All cables and air lines of a robot arm arrive through a conduit above the elbow, and something must hold them there while the plastic cover is off. Measured from the elbow axis and the arm's rim: the arm's rear has a flat 60.5 mm behind, with a ledge 35 mm below the rim and M4 threads 17 mm below the rim, 10 mm to each side. The conduit's M32 fitting belongs on the axis, 117.5 mm up; a 12 mm push button 41 mm ahead; and a 52 × 60 mm connector panel centred 80 mm ahead, on four M3 points at 66 and 101 ahead, 25.5 to each side, with its connectors hanging through. Two cable clips hang below on M3 standoffs, one 42 mm ahead and 22 to the right, the other 74 ahead and 23.5 to the left. The cover screws down on top with M3 at 25 ahead, 21 out, and 23 behind, 25 out; its rear slot is 38 mm wide at the rim, widens slightly upward and leans in 3°. A hand presses the button with 50 N, the metal must be earthed, and 1,500 are needed a year.

The bracket must reach up from the rear and forward over the motors: one strip of 3.04 mm DC01, laser cut, bent three times and powder coated.

It stands on the ledge, so its screws only hold it back against the arm. Two bends step it over the rim into the cover's slope. The leg is 36 mm wide and fills the slot, with 1 mm to spare on each side at the rim and about 2.5 mm at the top. The third bend makes the top, which widens to 60 mm for the panel.

The top has holes for fitting and button, windows for the connectors, threads for the cover's screws and reamed holes for pressed-in standoffs, two of them for cable clips. An earth stud is pressed into bare metal on the leg.

The button's 50 N bends the leg most at that stud's hole: 50 N × 94 mm over 49 mm³ is 95 MPa, below the steel's yield of at least 140 MPa.

CAD program (OpenSCAD, mm):

```openscad
// Harness bracket. Carries the conduit's swivel, the button and the user panel, and closes the cover's slot.

$fn = 96;
EPS = 0.01;

CONDUIT_THREAD = 32;
RIM = 55;  // over the arm's underside, from which the ledge's and the screws' heights below also count; the bracket itself is drawn from the rim
BRACKET_SEAT = -60.5;  // the flat on the rear
BRACKET_LEDGE = 20;  // the ledge on which the harness bracket stands
BRACKET_SCREW = [10, 38];  // the screws' y and z
COVER_WALL = 2.5;
COVER_DRAFT = 3;
COVER_TOP = 120;
PANEL_X = 80;
PANEL_SIZE = [52, 60];
LAMP_X = 41;
LAMP_THREAD = 12;
TOP_SCREWS = [[25, 21], [-23, 25]];
PANEL_SCREWS = [[101, 25.5], [66, 25.5]];
MEDIUM = 3.04;
BRACKET_REAR = -57;
BRACKET_LEG = 36;
BRACKET_WIDTH = PANEL_SIZE[1];
BRACKET_FRONT = PANEL_X + PANEL_SIZE[0] / 2;
JOG_Z = 1.5;  // the bracket's leg steps out over the rim
JOG_ANGLE = 30;
BRACKET_EARTH_Z = 55;
BRACKET_WINDOW = [[56, 99, 33], [80, 99, 46]];
STANDOFF_HOLE = 4.2;
BRACKET_CLIPS = [[42, -22], [74, 23.5]];
COVER_SCREW = 3;
EARTH_STUD = 4;
FOOT_HOLE = 4.5;  // clears an M4 screw
FOOT_FILLET = 2;

function lean(height, draft) = height * tan(draft);

BRACKET_HIGH = COVER_TOP - COVER_WALL;
BRACKET_KNEE = BRACKET_REAR + lean(BRACKET_HIGH, COVER_DRAFT);

// The spots on either side of the X axis.
function both(spots) = [for (s = spots, side = [1, -1]) [s.x, side * s.y]];

// Rounds the outer and the inner corners of a plan.
module rounded(r) {
    offset(r = -r) offset(r = 2 * r) offset(delta = -r) children();
}

// Holes down from z = 0, through a sheet of the given depth.
module drill(spots, d, depth) {
    for (spot = spots)
        translate([spot.x, spot.y, -depth - EPS])
            cylinder(d = d, h = depth + 2 * EPS);
}

// The harness bracket from above.
module bracket_plan() {
    leg = BRACKET_LEG / 2;
    wide = BRACKET_WIDTH / 2;
    rear = BRACKET_SEAT - 2 * MEDIUM;
    neck = -40;
    flare = -29;

    difference() {
        rounded(2)
            polygon([
                [rear, -leg], [neck, -leg], [flare, -wide], [BRACKET_FRONT, -wide],
                [BRACKET_FRONT, wide], [flare, wide], [neck, leg], [rear, leg]
            ]);
        rounded(3)
            for (w = BRACKET_WINDOW)
                translate([w[0], -w[2] / 2])
                    square([w[1] - w[0], w[2]]);
        circle(d = CONDUIT_THREAD + 0.5);
        translate([LAMP_X, 0])
            circle(d = LAMP_THREAD + 0.2);
    }
}

// The section of a strip that is bent at a radius of one thickness; corners lie on its middle line, which is closed.
module bent(corners, thickness) {
    difference() {
        offset(delta = thickness / 2) rounded(1.5 * thickness) polygon(corners);
        offset(delta = -thickness / 2) rounded(1.5 * thickness) polygon(corners);
    }
}

// Up the arm's rear from below the ledge, through the jog and the leg, past the top's front, and back outside the plan.
function bracket_line() =
    let (
        t = MEDIUM / 2,
        slope = lean(1, COVER_DRAFT),
        jog = lean(1, JOG_ANGLE),
        foot = BRACKET_SEAT - t,
        leg = BRACKET_REAR + t,
        heel = (leg - foot + JOG_Z * jog) / (jog - slope),
        past = BRACKET_FRONT + 10
    )
    [
        [foot, -RIM],
        [foot, JOG_Z],
        [leg + heel * slope, heel],
        [BRACKET_KNEE + t - t * slope, BRACKET_HIGH - t],
        [past, BRACKET_HIGH - t],
        [past, -RIM]
    ];

// What the fillets take from the foot's lower corners.
module foot_corners() {
    r = FOOT_FILLET;
    for (side = [0, 1])
        mirror([0, side, 0])
            translate([BRACKET_SEAT - 2 * MEDIUM, BRACKET_LEG / 2 - r, BRACKET_LEDGE - RIM + r])
                rotate([90, 0, 90])
                    linear_extrude(3 * MEDIUM)
                        difference() {
                            translate([0, -r - EPS]) square(r + EPS);
                            circle(r);
                        }
}

difference() {
    intersection() {
        rotate([90, 0, 0])
            linear_extrude(BRACKET_WIDTH + 2, center = true)
                bent(bracket_line(), MEDIUM);
        translate([0, 0, BRACKET_LEDGE - RIM])
            linear_extrude(BRACKET_HIGH + 1 - BRACKET_LEDGE + RIM)
                bracket_plan();
    }

    foot_corners();

    translate([0, 0, BRACKET_HIGH]) {
        // cover screws
        drill(both(TOP_SCREWS), COVER_SCREW, MEDIUM);
        // standoffs
        drill(concat(both(PANEL_SCREWS), BRACKET_CLIPS), STANDOFF_HOLE, MEDIUM);
    }

    // feet
    translate([BRACKET_SEAT - MEDIUM, 0, BRACKET_SCREW[1] - RIM])
        rotate([0, -90, 0])
            drill(both([[0, BRACKET_SCREW[0]]]), FOOT_HOLE, MEDIUM);

    // earth stud: it is clinched into bare steel, and its thread is left bare
    translate([BRACKET_REAR + MEDIUM / 2 + lean(BRACKET_EARTH_Z, COVER_DRAFT), 0, BRACKET_EARTH_Z])
        rotate([0, COVER_DRAFT - 90, 0])
            translate([0, 0, MEDIUM / 2])
                drill([[0, 0]], EARTH_STUD, MEDIUM);
}
```
